To open a drone's battery hatch, the user turns a handle under its belly. This part carries that turn up through the body to the finger that holds the lid.

Heights are below the finger's axis; angles are seen from above, lid locked.
- Finger: a 4 mm dowel across the turning axis, backed by a hub 12 mm in diameter and 10 high with a 6.1 mm bore.
- Bearing: a fixed block with a 6.3 mm bore, from 5.7 to 21 mm. A 1.6 mm washer lies under it.
- Stop: a 3 mm spring pin, 22 long, runs under the washer, 59° clockwise from the finger.
- Belly skin: its outside is at 139 mm. A rubber seal for a 6 mm shaft, in a 10 mm hole, is the lower bearing.
- The handle points 75° anticlockwise from the finger when locked, and turns 88°.
- About 20 N at the handle; the lid pulls up with 35 N.
- Wet and dirty outside. One per craft, 100 craft a year.

Bearing, hub and seal all suit a 6 mm shaft, so one 6 mm rod can be shaft and handle together. Its lower end is bent through 90° on a 16 mm radius and runs on for 34 mm. The grip therefore reaches 50 mm from the axis, and no joint can work loose outside the body. The bend starts 3 mm under the skin, clear of the seal.

20 N at 50 mm is 1 N m, which puts 24 MPa of shear in the plain rod. The push also bends the rod: by 0.4 N m at the seal, which steadies it 19 mm above the grip, and by up to 0.75 N m in the handle's bend, which is 35 MPa. The block can't steady the handle alone, as its 0.3 mm of play lets the rod lean over 2 mm at the skin. The weak place is the finger's hole, which takes two thirds of the width; the rod runs on to the hub's top so that the hub backs it on both sides.

The finger's hole and the stop pin's are 24.1 mm apart. That distance sets the rod's end play and how far the lid is pulled down, so both are made in one jig after bending. The jig also sets their angles to the handle.

6061 takes this radius in the softer T4 temper and is aged to T6 afterwards. It is clear anodised against spray, with the holes masked for their press fits.

The model, in CadQuery:

```python
"""Latch rod. Its lower end is bent into the handle, which points aft (+y) when the lid is locked.
It turns about z, which points up; z = 0 is 61 mm below the finger's axis."""

import cadquery as cq

DOWEL = 4
PRESS = 0.02
BITE = 0.04  # the spring pin is drawn this much larger than its hole; when free it is larger still
LATCH_ROD = 6
HANDLE_Z, HANDLE_BEND, HANDLE_RUN = -81, 16, 34
HUB = (12, 10)
FINGER_Z = 61
FINGER_ANGLE = 15
STOP_PIN = (3, 22)
HUB_Z, LATCH_END_PLAY = FINGER_Z - HUB[1] / 2, 0.7
BLOCK_ZS = (40, HUB_Z - LATCH_END_PLAY)
THRUST_WASHER = (6.4, 12, 1.6)
STOP_PIN_Z = BLOCK_ZS[0] - THRUST_WASHER[2] - (STOP_PIN[0] + BITE) / 2
LATCH_OPEN = 88
STOP_ANGLE = LATCH_OPEN / 2

top = HUB_Z + HUB[1]
path = (
    cq.Workplane("YZ")
    .moveTo(0, top)
    .lineTo(0, HANDLE_Z)
    .tangentArcPoint((HANDLE_BEND, -HANDLE_BEND), relative=True)
    .line(HANDLE_RUN, 0)
)
rod = cq.Workplane("XY", origin=(0, 0, top)).circle(LATCH_ROD / 2).sweep(path)
for diameter, z, angle in ((DOWEL - PRESS, FINGER_Z, FINGER_ANGLE), (STOP_PIN[0], STOP_PIN_Z, -STOP_ANGLE)):
    hole = (
        cq.Workplane("YZ", origin=(0, 0, z))
        .circle(diameter / 2)
        .extrude(LATCH_ROD, both=True)
        .rotate((0, 0, 0), (0, 0, 1), angle)
    )
    rod = rod.cut(hole)

result = rod
```
